- Turns the worm of a rotary table by hand: 3.7 N m at worst, with no more than 100 N at the handle.
- Datum: the shoulder on the worm shaft, where 20 mm steps down to 15 mm. The 15 mm end is 20 mm long, with a 5 × 5 × 16 mm key standing 2 mm proud. An M6 screw and 20 mm washer close the end.
- Inboard, two lock nuts 34.6 mm over corners lie 1 to 21 mm from the shoulder, then 35 mm bearing washers. A fixed sleeve ends at 25 mm.
- A dial, bore 50 mm and 32.85 mm long, rides on the wheel and ends 8 mm outboard of the shoulder.
- The machine's table can reach to 24 mm inboard, 49 mm below the axis. Knuckles need 30 mm beyond its edge.
- A crank handle and a short peg, opposite each other, have M10 studs 15.5 mm long.
- Coolant; 600 a year.

With the handle at 60 mm radius, 3.7 N m takes 3.7 / 0.06 = 62 N. The rim is 141 mm across and 21 mm wide, so each M10 thread has 5.5 mm of iron on either side. It is 17 mm thick, and the studs end inside it.

The wheel hangs 21.5 mm below the machine's table, so the back of its rim sits 8 mm outboard of the shoulder. That leaves 32 mm for knuckles.

A hollow hub reaches back over the lock nuts. Its 38 mm bore clears their corners by 1.7 mm, and its 49.9 mm outside carries the dial. The 15 mm bore is 21 mm long, 1 mm more than the shaft end, so the washer pulls the wheel against the shoulder and not against the nuts.

The key sees 3,700 / 7.5 = 490 N, about 22 MPa on its straight flank. The keyway runs right through for broaching.

Cast iron gives the dished web, 7 mm thick, with little turning. The wheel is chrome plated.

The model, in build123d:

```python
"""Handwheel."""

from build123d import *

EDGE = 0.5
SLIP = 0.1
NUT_H = 10
RACE_H = 1
CAGE_H = 2
THRUST_H = CAGE_H + 2 * RACE_H
STUB_D = 15
KEY_W = 5
KEY_RISE = 2.3
DIAL_AT = 224
RIM_AT = 257
FRONT_AT = 274
NUTS_AT = DIAL_AT + THRUST_H
SEAT_AT = NUTS_AT + 2 * NUT_H + 1  # the handwheel is drawn against the shaft's shoulder, clear of the lock nuts
HANDWHEEL_D, DISH_D, DISH_DEPTH, CENTRE_D, CENTRE_AT, CRANK_R = 141, 99, 10, 36, 270, 60
HUB_D, HUB_AT, NUT_ROOM = 50, 226, 38
STUD_M = 10


def half_section(*corners):
    """Half a turned section through (diameter, z) corners; a third number chamfers that corner, or rounds it if negative."""
    with BuildSketch(Plane.XZ) as section:
        Polygon(*[(d / 2, z) for d, z, *_ in corners], align=None)
        for d, z, size in (corner for corner in corners if len(corner) == 3):
            (chamfer if size > 0 else fillet)(section.vertices().sort_by_distance((d / 2, z, 0))[0], abs(size))
    return section.sketch


def handwheel_section():
    """The rim's back is at z = 0."""
    front, hub, seat, centre = (at - RIM_AT for at in (FRONT_AT, HUB_AT, SEAT_AT, CENTRE_AT))
    floor = front - DISH_DEPTH
    return half_section((STUB_D, seat, EDGE), (NUT_ROOM, seat), (NUT_ROOM, hub), (HUB_D - SLIP, hub, -1), (HUB_D - SLIP, 0), (HANDWHEEL_D, 0, -2),
                        (HANDWHEEL_D, front, -2.5), (DISH_D, front, -2), (DISH_D - 8, floor, -6), (CENTRE_D + 18, floor, -6), (CENTRE_D, centre, -2), (STUB_D, centre))


with BuildPart() as wheel:
    revolve(handwheel_section(), Axis.Z)
    Box(STUB_D / 2 + KEY_RISE, KEY_W, HANDWHEEL_D, align=(Align.MIN, Align.CENTER, Align.CENTER), mode=Mode.SUBTRACT)
    with PolarLocations(CRANK_R, 2):
        Hole(STUD_M / 2)

result = wheel.part
```
